Grip on wet and dry grass, on slopes of up to 20°, is the task of this tyre on a robotic mower's driven wheel, which carries 42 N and turns with 3.5 N m, 7 N m at peak. Measured outward from the wheel's inner face, the rim has a 193 mm flange from 0 to 2 mm, then a diameter of 186 mm up to its outer face at 43 mm, with twelve ribs 1.7 mm high that taper from 3.9 mm thick at the flange to 3 mm at their end at 39 mm; a cover ring of 184 mm outside diameter is screwed on with its edge at 46 mm. The axle stands 110 mm above the ground, and the body comes as close as 112 mm to it. It is used outdoors all season, pushed on by hand without glue; 40,000 a year.

Without glue, shape must hold the tyre. I mould it in EPDM, which stands sun and rain, with a bore of 182 mm that stretches by 2 % onto the rim. Twelve grooves take the rim's ribs. At 7 N m each rib passes on only 7 / 0.094 / 12 = 6 N. A 3 mm lip turns inward over the rim's outer face, and the cover ring traps it there.

I mould the tread at 199.4 mm diameter and the lugs at 216.4 mm, smaller than they run. The rim pushes the bore out by 2 mm all round, and rubber keeps its volume, so the tread's radius grows from 99.7 to √(99.7² - 91² + 93²) = 101.5 mm. On the rim tread and lugs then measure 203 and 220 mm, which gives the axle its height and leaves 2 mm to the body. Moulded at 203 and 220 mm, the lugs would reach 111.8 mm from the axle, which would lift it by nearly 2 mm and leave only 0.2 mm to the body. The lugs are 8.5 mm high and narrow toward the tip, so they dig in and leave the mould easily.

There are four rows of eleven lugs, each shifted by a different quarter of the pitch. A new lug therefore meets the ground every 16 mm, and the wheel runs evenly on paving.

CAD program (FreeCAD, mm):

```python
"""Tyre."""

import math

import FreeCAD as App
import Part
from FreeCAD import Vector

RIB_DRAFT = 0.7
SEAM = 0.3
TYRE_R, RIM_R, TREAD_R, TYRE_W = 108.2, 93, 99.7, 49  # lugs and tread as moulded; on the rim they grow to 110 and 101.5
TYRE_BORE_R = 91  # stretched by 2 % onto the rim
LUGS, LUG_PHASE, LUG_ROWS = 11, 25, [(45, 0), (32, 0.5), (19, 0.25), (7, 0.75)]  # rows: z, and shift in pitches
WEB_Z = 43
RING_OUT = 92


def tan(degrees):
    return math.tan(math.radians(degrees))


def profile(points):
    """A face through the points."""
    return Part.Face(Part.makePolygon([*points, points[0]]))


def turned(*corners):
    """A section (radius, z), revolved about z."""
    section = profile([Vector(r, 0, z) for r, z in corners])
    return section.revolve(Vector(0, 0, 0), Vector(0, 0, 1), 360)


def rib(x0, x1, root, tip, thick=1.6):
    """A drafted rib along x from x0 to x1, of that thickness at its tip."""
    inset = abs(tip - root) * tan(RIB_DRAFT)
    sections = []
    for z, d, half in [(root, 0, thick / 2 + inset), (tip, inset, thick / 2)]:
        corners = [
            Vector(x0 + d, -half, z),
            Vector(x1 - d, -half, z),
            Vector(x1 - d, half, z),
            Vector(x0 + d, half, z),
        ]
        sections.append(Part.makePolygon([*corners, corners[0]]))
    return Part.makeLoft(sections, True, True)


def round_about(shape, count, start=0.0):
    return [shape.rotated(Vector(0, 0, 0), Vector(0, 0, 1), start + 360 * k / count) for k in range(count)]


def lug_turn(shift):
    return LUG_PHASE + shift * 360 / LUGS


def make_lug():
    """A lug on the x axis, for a row at z = 0."""
    lug = profile([
        Vector(TREAD_R - 2, -6.8, -4),
        Vector(TYRE_R - 0.05, -2.8, -4),
        Vector(TYRE_R - 0.05, 2.8, -4),
        Vector(TREAD_R - 2, 6.8, -4),
    ]).extrude(Vector(0, 0, 7.2))
    outer = [e for e in lug.Edges if e.CenterOfMass.x > TYRE_R - 0.1 and abs(e.CenterOfMass.y) > 1]
    return lug.makeFillet(0.8, outer)


def make_tyre():
    # the chamfer between bore and web runs 2 along each of them
    foot, corner = Vector(TYRE_BORE_R + 0.5, 0, 2), Vector(TYRE_BORE_R, 0, WEB_Z)
    bore_end = corner + (foot - corner).normalize() * 2
    ring = turned(
        (TYRE_BORE_R + 0.5, 2),
        (TREAD_R, 2),
        (TREAD_R, TYRE_W - 0.5),
        (TREAD_R - 0.5, TYRE_W),
        (RING_OUT + SEAM, TYRE_W),
        (RING_OUT + SEAM, WEB_Z + 3),
        (RIM_R - 7, WEB_Z + 3),
        (RIM_R - 7, WEB_Z),
        (TYRE_BORE_R - 2, WEB_Z),
        (bore_end.x, bore_end.z),
    )
    lug = make_lug()
    lugs = [shape for z, shift in LUG_ROWS for shape in round_about(lug.translated(Vector(0, 0, z)), LUGS, lug_turn(shift))]
    grooves = round_about(rib(TYRE_BORE_R - 1, RIM_R + 2.2, 1, WEB_Z - 4, 3), 12)
    return ring.fuse(lugs).cut(grooves).removeSplitter()


result = make_tyre()
Part.show(result)
```
